Once the lifting column of a camera crane is at its height, its inner tube must be clamped so that it doesn't rock. This part sits round the fixed outer tube, 165 mm in outside diameter with a 7.75 mm wall, and carries four M10 x 30 lock screws. They pass through 11 mm holes in that tube, at 45 degrees to the dolly's axes, and press on the inner tube of 130 mm diameter. A second set of lock screws acts 158 mm higher. If a 25 kg camera is taken off at 5 m reach, the pair must resist a moment of 1.22 kN m from any direction. The height on the tube must be adjustable at assembly, to line up with the holes. 20 a year.

The tube's own wall is too thin for a good M10 thread, so the collar supplies it. The moment over 158 mm gives 7.7 kN, and in the worst direction one screw takes it all. A ring of 190 mm outside diameter leaves 12.5 mm of thread. Over half of that cylinder, π × 10 × 12.5 / 2 = 196 mm², the shear is 39 MPa, which 6061-T6 carries easily. The 30 mm screws then end flush with the ring when they touch the inner tube.

The ring is laser-cut from 20 mm plate, so bore, ear and slit come in one cut. A 4 mm slit and an M8 screw across the ear clamp it on the tube; it can slide and turn until its four threads meet the holes. The cross holes are drilled in a jig, and the ring is anodised.

The model, in build123d:

```python
"""Column collar."""

import math
from build123d import *

OUTER_D = 165
LOCK_ANGLE = 45
COLLAR_D = 190
COLLAR_T = 20
COLLAR_SCREW = 106
STAY_TOP_R = 110
CLEAR = {3: 3.4, 4: 4.5, 5: 5.5, 6: 6.6, 8: 9, 10: 11, 12: 13.5}
FAR = (0, 1, 0)
NEAR = (0, -1, 0)
UP = (0, 0, 1)
ON_END = (Align.CENTER, Align.CENTER, Align.MIN)
CUT = Mode.SUBTRACT


def polar(r, angle):
    return r * math.cos(math.radians(angle)), r * math.sin(math.radians(angle))


def ring_of(r, count, z, start=0):
    return [(*polar(r, start + 360 * k / count), z) for k in range(count)]


def toward(at, way):
    return Location(Plane(origin=at, z_dir=way))


def outline(corners):
    """A face through corners (x, y) or (x, y, radius); a negative radius is a chamfer."""
    points, ends, edges = [Vector(*c[:2]) for c in corners], [], []
    for k, p in enumerate(points):
        r = corners[k][2] if len(corners[k]) > 2 else 0
        a, b = (points[k - 1] - p).normalized(), (points[(k + 1) % len(points)] - p).normalized()
        half = math.radians(a.get_angle(b)) / 2
        back = r / math.tan(half) if r > 0 else -r
        ends.append((p + a * back, p + (a + b).normalized() * (r / math.sin(half) - r) if r > 0 else None, p + b * back))
    for k, (start, middle, end) in enumerate(ends):
        if (start - ends[k - 1][2]).length > 1e-6:
            edges.append(Edge.make_line(ends[k - 1][2], start))
        if (end - start).length > 1e-6:
            edges.append(Edge.make_line(start, end) if middle is None else Edge.make_three_point_arc(start, middle, end))
    return Face(Wire(edges))


def rectangle(x0, x1, y0, y1, r=0):
    return outline([(x0, y0, r), (x1, y0, r), (x1, y1, r), (x0, y1, r)])


def disc(d, x=0, y=0):
    return Face(Wire.make_circle(d / 2, Plane((x, y, 0))))


def slab(face, thick, plane=Plane.XY, mode=Mode.ADD):
    extrude(plane * face, amount=thick, dir=plane.z_dir, mode=mode)


def block(x0, x1, y0, y1, z0, z1, r=0, mode=Mode.ADD):
    slab(rectangle(x0, x1, y0, y1, r), z1 - z0, Plane.XY.offset(z0), mode)


def drill(d, points, way, depth, lead=0):
    """Holes from points along way; lead is the chamfer at the mouth."""
    with Locations(*[toward(p, way) for p in points]):
        Cylinder(d / 2, depth, align=ON_END, mode=CUT)
        if lead:
            Cone(d / 2 + lead, d / 2, lead, align=ON_END, mode=CUT)


def radial(count, r, z, start=0):
    """(point, way inward) round a tube."""
    return [(p, (-p[0] / r, -p[1] / r, 0)) for p in ring_of(r, count, z, start)]


def collar(ears=()):
    slab(disc(COLLAR_D), COLLAR_T)
    block(0, COLLAR_SCREW + 12, -20, 20, 0, COLLAR_T, 4)
    for a in ears:
        slab(rectangle(0, STAY_TOP_R + 16, -10, 10, 4).rotate(Axis.Z, a), COLLAR_T)
    drill(OUTER_D, [(0, 0, 0)], UP, COLLAR_T)
    block(0, COLLAR_D, -2, 2, 0, COLLAR_T, mode=CUT)
    drill(CLEAR[8], [(COLLAR_SCREW, -20, COLLAR_T / 2)], FAR, 19)
    drill(8, [(COLLAR_SCREW, 20, COLLAR_T / 2)], NEAR, 19)
    for a in ears:
        drill(10, [Vector(STAY_TOP_R, -10, COLLAR_T / 2).rotate(Axis.Z, a)], (*polar(1, a + 90), 0), 20)


def locking_ring():
    """Four brass-tipped screws reach through the outer tube and clamp the inner one, once the height is set."""
    collar()
    for at, way in radial(4, COLLAR_D / 2, COLLAR_T / 2, LOCK_ANGLE):
        drill(10, [at], way, 15)


with BuildPart() as ring:
    locking_ring()

result = ring.part
```
